Right-hand wall of a tray sealer's roller frame, between wet lane and electrics. From mid-case at floor level, y runs rearward and z up. The lane passes y -35.3, z 130, where s and n are 0, and falls 25° rearward; s runs along it, n square to it.
- Inside face: 32 x 9 bearing at s 0, n 38.2, standing 1 mm out, with a 1.9 mm spring washer behind for 0.7 mm of roller growth. Load 150 N. Pressed 6 mm pin at y -24.9, z 72.9.
- Edge screws: floor M5, y -105/-38/29; lower roller M4, its flange on the front edge at y -127, z 72.9; hood M4, s ±25, n 80.
- Guides M4, heads flush outside: s -82/-50/47/78, n 9; s 50/72, n 31.
- Tie bar M5, y 3.5/16.5, z 40; brush holder M4, s ±8.5, n 67.2; sensor M3, s -92.7/-67.3, n 38; board M3, 98 x 64 about y -72, z 84.
- M4 at y/z: relay 7/56.2, 7/103.8; guard 40/23, 40/148; clips 24/148, -95/140, -62/188.
- 400 yearly.

One plate can hold the bearing, carry the electrics and keep splashes off them. I mill it from 12 mm 6061-T6 and anodise it, leaving the bearing seat bare. The M5 threads in the lower edge stay bare too: the plate carries mains parts, anodising insulates, and the floor screws must earth it through the earthed floor.

The bearing and the edge screws set the thickness. The seat is 9.9 mm deep: 8 for the bearing and 1.9 for the washer. That leaves a 2.1 mm lip round a 26 mm hole for the washer to push against. The M5 threads in the lower edge keep 3.5 mm of metal on each side. Strength hardly matters, since 150 N over (177 - 32) x 12 mm, beside the bearing, is about 0.1 MPa.

The seat is bored to 32.02 mm, so the outer ring can slide as the roller grows. The pin's hole is 5.98 mm, for a press fit.

Behind its peak, the top edge slopes at 25°, parallel to the lane, so the hood lies flat on it and its screws enter square. The guide screws are countersunk from outside, which lets the guard lie flat over them.

The model, in CadQuery:

```python
"""Right upright, lying on its inside face: x runs rearward from mid-case, y up from the bench, 12 mm below the floor level that the brief's z starts from."""

import cadquery as cq
from math import cos, radians, sin, sqrt, tan

BASE_T = 2
FOOT_H = 10
DECK = FOOT_H + BASE_T
CASE_D = 270
FRONT = -CASE_D / 2
SLOPE = 25  # fall of the tray's way through the case
CLEAR = {4: 4.5, 5: 5.5}
SINK_D = 9.4
PITCH = {4: 0.7, 5: 0.8}
SHELF_Z = 188.5
NIP_S = 110
CARRIER_T = 13.5
ROLLER_D = 50
SQUEEZE = 0.3  # of the carrier's rubber rims, under the roller
ROLLER_N = CARRIER_T - SQUEEZE + ROLLER_D / 2
MAIN_BEARING = (15, 32, 9)
TIGHT, SLIP = 0.01, 0.02  # inner rings are pressed on; outer rings slide into their seats
BEARING_SUNK, WAVE = 8, (26.4, 31.6, 0.4, 1.9)  # a wave washer holds the roller to the left with 40 N, and takes its growth of 0.7 when hot
MAIN_SEAT = (MAIN_BEARING[1] + SLIP, BEARING_SUNK + WAVE[3])
PLATE = 12
UPRIGHT_FRONT, UPRIGHT_REAR, UPRIGHT_NOSE = -127, 50, 218  # the plate walls the wet lane off from the electrics
UPRIGHT_SCREWS = (-105, -38, 29)
TIE_AT = (10, 52)
TIE_SCREW_Y = 6.5
GUIDE_SCREW_N = 9
INLET_SCREWS = (-82, -50)
EXIT_SCREWS = (47, 78)
TUNNEL_N = 40
TUNNEL_SCREWS = (50, 72)
GUIDE_SCREWS = [(s, GUIDE_SCREW_N) for s in INLET_SCREWS + EXIT_SCREWS] + [(s, TUNNEL_N - GUIDE_SCREW_N) for s in TUNNEL_SCREWS]
IDLER_D = 40
EAR_BOTTOM = -12
SPRING_L = 26
BAR_T = 10
BAR_TOP = -IDLER_D / 2 + EAR_BOTTOM - SPRING_L
PIN_D = 6
PIN_AT = 37
PIN_HOLE = PIN_D - 2 * TIGHT
HOOD_N = 80
HOOD_S = 38
HOOD_SCREW_S = 25
EYE_S = -80
EYE_N = 38
EYE_PITCH = 25.4
RING_D = 36
BRUSH_S = 5
BRUSH = (8, 5, 12)
BRUSH_L = 21.6
HOLDER_H = 18
HOLDER_SCREW_S = 8.5
HOLDER_N = ROLLER_N + BRUSH_L + sqrt(RING_D**2 - (2 * BRUSH_S + BRUSH[1]) ** 2) / 2
RELAY_AT = (7, 92)
RELAY_PITCH = 47.6
RELAY_SCREWS = [(RELAY_AT[0], RELAY_AT[1] + j * RELAY_PITCH / 2) for j in (-1, 1)]
BOARD_AT = (-72, 96)
BOARD_SCREWS = [(i * 49, j * 32) for i in (-1, 1) for j in (-1, 1)]
GUARD_SCREWS = [(40, 35), (40, 160)]
CLIP_SCREWS = [(24, 160), (-95, 152), (-62, 200)]  # mains; the case's 24 V loom; the frame's 24 V wires


def side(s, n):
    """A point of the lane, as (y, z) on an upright."""
    a = radians(SLOPE)
    return (FRONT + (NIP_S + s) * cos(a) + n * sin(a), SHELF_Z - (NIP_S + s) * sin(a) + n * cos(a))


ROLLER_Y, ROLLER_Z = side(0, ROLLER_N)
BAR_Y, BAR_Z = side(0, BAR_TOP - BAR_T / 2)


def tapped(mouth, out, size, depth):
    """Blind thread, drilled three pitches deeper."""
    place = cq.Plane(origin=mouth, normal=out)
    thread = cq.Workplane(place).circle(size / 2).extrude(-depth)
    drill = cq.Workplane(place).circle((size - PITCH[size]) / 2).extrude(-(depth + 3 * PITCH[size]))
    return thread.union(drill)


standoffs = [(BOARD_AT[0] + u, BOARD_AT[1] + v) for u, v in BOARD_SCREWS] + [side(EYE_S + i * EYE_PITCH / 2, EYE_N) for i in (-1, 1)]
threads = {3: standoffs, 4: GUARD_SCREWS + CLIP_SCREWS + RELAY_SCREWS}
plain = {
    5: [(TIE_AT[0] + i * TIE_SCREW_Y, TIE_AT[1]) for i in (-1, 1)],
    4: [side(i * HOLDER_SCREW_S, HOLDER_N - HOLDER_H / 2) for i in (-1, 1)],
}

UPRIGHT_EDGE_HOLES = [((y, DECK, PLATE / 2), (0, -1, 0), 5, 13) for y in UPRIGHT_SCREWS] + [((UPRIGHT_FRONT, BAR_Z, PLATE / 2), (-1, 0, 0), 4, 12)]
UPRIGHT_EDGE_HOLES += [((*side(i * HOOD_SCREW_S, HOOD_N), PLATE / 2), (sin(radians(SLOPE)), cos(radians(SLOPE)), 0), 4, 11) for i in (-1, 1)]

peak = side(-HOOD_S - 6, HOOD_N)
outline = [
    (UPRIGHT_FRONT, DECK),
    (UPRIGHT_REAR, DECK),
    (UPRIGHT_REAR, peak[1] - (UPRIGHT_REAR - peak[0]) * tan(radians(SLOPE))),
    peak,
    (UPRIGHT_FRONT, UPRIGHT_NOSE),
]
plate = (
    cq.Workplane("XY")
    .polyline(outline)
    .close()
    .extrude(PLATE)
    .edges("|Z")
    .fillet(4)
    .faces("<Z")
    .workplane(origin=(ROLLER_Y, ROLLER_Z, 0))
    .cboreHole(MAIN_BEARING[1] - 6, MAIN_SEAT[0], MAIN_SEAT[1])
    .faces(">Z")
    .workplane(origin=(0, 0, PLATE))
    .pushPoints([(BAR_Y + PIN_AT, BAR_Z)])
    .hole(PIN_HOLE)
)
for size, places in threads.items():
    plate = plate.pushPoints(places).hole(size)
for size, places in plain.items():
    plate = plate.pushPoints(places).hole(CLEAR[size])
# flush under the guard
plate = plate.pushPoints([side(*p) for p in GUIDE_SCREWS]).cskHole(CLEAR[4], SINK_D, 90)
for mouth, out, size, depth in UPRIGHT_EDGE_HOLES:
    plate = plate.cut(tapped(mouth, out, size, depth))

result = plate
```
